- Keeps welding current out of the screws that hold a live turntable to its steel hub, and locates the table on that hub.
- Eight M10 screws on a 222 mm circle, one sleeve each: 960 a year.
- Datum: floor of a 30 mm counterbore in the table, z = 0; the screw goes down.
- Table: 16 mm hole to z = −8. Insulating layer: 16.5 mm hole to −11. Hub: 16 mm seat to −15, then the thread.
- On top lies a steel washer, 25 mm across, which must not touch the table.
- Clamping force 12 kN a screw.
- The drive's peak of 1,500 N m may come on the sleeves alone.
- A few volts; warm, dry, some dust.

It has to insulate, carry shear like a dowel and stand the screw's clamping force. Phenolic laminate does all three without creeping as a soft plastic would, and it is turned from stock, since a mould wouldn't pay for so simple a shape.

The shank is 15.96 mm in 16 mm holes, so it locates table and hub directly. The bore is 10.4 mm, which leaves 115 mm². The peak torque puts 1,500/(8 × 0.111) = 1.7 kN on each sleeve, or 15 MPa.

A collar 2 mm thick keeps the washer off the table. It is 29 mm across, wider than the 25 mm washer and just inside the counterbore. The clamping force presses on the ring between 16 and 25 mm: 12,000/290 = 41 MPa.

The shank is 14.5 mm long and ends 0.5 mm above the seat's floor. The collar therefore always clamps the table, and the sleeve never props it up.

The part in build123d (millimetres):

```python
"""Table sleeve."""

from build123d import *

PILOT_PLAY = 0.04
TABLE_FLANGE_T = 14
INSULATOR_T = 3
SLEEVE_HOLE = 16
SLEEVE_SEAT = 4
SLEEVE_COLLAR = 29
SLEEVE_SINK = 6
COLLAR_T = 2


def turned(profile, mode=Mode.ADD, angles=(0, 360)):
    with BuildSketch(Plane.XZ.rotated((0, 0, angles[0]))) as section:
        Polygon(*profile, align=None)
    revolve(section.sketch, Axis.Z, angles[1] - angles[0], mode=mode)


def sleeve_profile(screw, shank, collar, length):
    """z = 0 is the collar's underside."""
    bore, r = screw / 2 + 0.2, shank / 2
    return [(bore, -length), (r - 0.3, -length), (r, 0.3 - length), (r, 0), (collar / 2, 0), (collar / 2, COLLAR_T), (bore, COLLAR_T)]


TABLE_SLEEVE = sleeve_profile(10, SLEEVE_HOLE - PILOT_PLAY, SLEEVE_COLLAR, TABLE_FLANGE_T - SLEEVE_SINK + INSULATOR_T + SLEEVE_SEAT - 0.5)

with BuildPart() as sleeve:
    turned(TABLE_SLEEVE)

result = sleeve.part
```
